An upright 16 mm spindle passes through the 10 mm steel cover of a tiller's gearbox and turns a few degrees to engage the tool; this part guides it. Heights count from the cover's underside. The cover has a 28.2 mm hole. The spindle has a 22 mm shoulder that bears upward against the part at height 0, and the lever's hub begins at height 36. Between hub and part sits a disc spring, 31.5 mm outside and 2 mm high as fitted, which pulls the shoulder up with 3.4 kN so that friction holds the lever. A hand pushes the lever sideways with up to 100 N at height 49. Oil splashes below, dust lies above, and 300 are needed a year.

The spindle needs a long guide, but the cover is only 10 mm thick. I turn a bush from S235 bar that welds to the cover. Its 28 mm foot fills the hole, flush with the underside, and a 36 mm collar rests on top and sets the height.

The top is at 34, which leaves the spring its 2 mm under the hub. A face of 36 mm carries the spring's whole 31.5 mm rim inside the edge chamfer. Below, the 28 mm end gives the spindle's 22 mm shoulder a full seat, so the 3.4 kN simply squeezes the bush between the two faces.

The 16.1 mm bore runs the full 34 mm, about twice the spindle's diameter, which keeps the lever from rocking. The spindle turns only a little and by hand, so it needs no separate bearing.

The part in CadQuery (millimetres):

```python
"""Shift tower. Z points up along the spindle; the cover's underside, height 0, is at z = BOX_TOP."""

import cadquery as cq

BOX_TOP = 98
COVER_T = 10
TOWER_TOP = 132

result = (
    cq.Workplane("XY", origin=(0, 0, BOX_TOP))
    .circle(28 / 2)
    .extrude(COVER_T)
    .faces(">Z")
    .workplane()
    .circle(36 / 2)
    .extrude(TOWER_TOP - BOX_TOP - COVER_T)
    .faces(">Z")
    .workplane()
    .hole(16.1)
    # both ends get a lead-in, outside and in the bore
    .faces("<Z or >Z")
    .edges()
    .chamfer(0.5)
)
```
